At each end of a dining table, this member joins two legs whose facing sides are 929 mm apart, and supports the 25 mm solid oak top on its upper edge. Its inner face lies 21.5 mm outward of the legs' axes, and it must stay inside their outer faces, 47.5 mm from the same axes, and within their 150 mm deep square blocks. Through the year the top moves up to 4.8 mm each way, square to that inner face, and must stay held down without being strained. Near each leg a brace bears on the inner face, and its three 4 mm screws enter 42.7 mm from the apron's end, at 45° toward the leg, 13, 33 and 53 mm below the top, and go 19 mm in. Each leg is clamped against its end with 1,400 N; the table stands in heated homes, and 600 are needed a year.

A top that moves across the apron rules out slanted screws: over 4.8 mm, a head on a 25° seat would climb or drop 2.2 mm and wedge. I stand three 4.8 × 32 mm screws upright on level seats, 14 mm below the top.

Their slots are 5 mm wide and open to the inner face. With the screws 7 mm in from that face, they leave 5 mm of travel outward and more inward. Below each seat is a window, 25 mm high. Slot and window together give 39 mm, so a screw 35.6 mm long with its head can be slipped in standing. An 8 mm hole from the lower edge lets the driver reach it.

The piece is maple strip, 21 × 90 mm, cut to 929 mm and painted outside. The clamp presses its ends with 1,400 / 1,890 = 0.7 MPa. Holes of 2.8 mm, 20 mm deep at 45°, take the brace's screws.

CAD program (CadQuery, mm):

```python
"""End apron, drawn upside down: z = 0 is its upper edge, under the top, and y = 0 its inner face."""

from math import ceil, sqrt
import cadquery as cq

LENGTH = 1727
WIDTH = 1219
BRACE_SCREW = (4, 35, 2.8)
MOVEMENT = 0.011  # the oak swells or shrinks by this share with 3 points of moisture
SHANK_HOLE = 5
SLOT_L = 13
LEG_W = 95
LEG_SETBACK = 50
LEG_X, LEG_Y = (LENGTH - LEG_W) / 2 - LEG_SETBACK, (WIDTH - LEG_W) / 2 - LEG_SETBACK
STRIP_T, EASE = 21, 2
APRON_H = 90
REVEAL = 5
APRON_IN = LEG_W / 2 - REVEAL - STRIP_T  # from a leg's axis out to the apron's inner face
END_HALF = LEG_Y - LEG_W / 2
POCKET_D, FIXED_POCKET = 12, 360  # pockets are widened by their screws' give
POCKET_SEAT = 14  # wood under the head
END_POCKETS = (-345, 0, 345)
END_SCREW_IN = 7  # the top moves across the end aprons, so their screws stand upright and slide on level seats
WINDOW_H, DRIVER_HOLE = 25, 8
END_GIVE = ceil(MOVEMENT * (LEG_X + APRON_IN + END_SCREW_IN - FIXED_POCKET))
BRACE_L = 190
BRACE_SCREW_IN = 16
BRACE_SCREW_Z = (13, 33, 53)
BRACE_PILOT_DEPTH = BRACE_SCREW[1] - BRACE_SCREW_IN + 1
DRIVER_HOLES, DRIVER_DEPTH = [(x, END_SCREW_IN) for x in END_POCKETS], APRON_H - POCKET_SEAT - WINDOW_H / 2


def brace_pilots(end):
    """Where a brace's screws enter the apron that ends on a leg at x = end."""
    hand = 1 if end > 0 else -1
    x = end + hand * (LEG_W / 2 + APRON_IN - (BRACE_L / 2 - BRACE_SCREW_IN) * sqrt(2))
    return (
        cq.Workplane(cq.Plane(origin=(x, 0, 0), xDir=(0, 0, 1), normal=(hand, 1, 0)))
        .pushPoints([(z, 0) for z in BRACE_SCREW_Z])
        .circle(BRACE_SCREW[2] / 2)
        .extrude(BRACE_PILOT_DEPTH, both=True)
    )


def screw_way(points, head, seat, give, high):
    """The room in which a screw slides along y: a slot, and from its seat on a wider one."""
    slot = (
        cq.Workplane("XY")
        .pushPoints(points)
        .slot2D(max(SLOT_L, SHANK_HOLE + 2 * give), SHANK_HOLE, 90)
        .extrude(seat)
    )
    room = (
        cq.Workplane("XY", origin=(0, 0, seat))
        .pushPoints(points)
        .slot2D(head + 2 * give, head, 90)
        .extrude(high)
    )
    return slot.union(room)


# Planed strip with eased edges, standing on z = 0
part = (
    cq.Workplane("XY")
    .box(2 * END_HALF, STRIP_T, APRON_H, centered=(True, False, False))
    .edges("|X")
    .fillet(EASE)
)

for end in (-END_HALF, END_HALF):
    part = part.cut(brace_pilots(end))

part = part.cut(
    screw_way([(x, 0) for x in END_POCKETS], POCKET_D, POCKET_SEAT, END_SCREW_IN + END_GIVE, WINDOW_H)
)

driver_holes = (
    cq.Workplane("XY", origin=(0, 0, APRON_H))
    .pushPoints(DRIVER_HOLES)
    .circle(DRIVER_HOLE / 2)
    .extrude(-DRIVER_DEPTH)
)

result = part.cut(driver_holes)
```
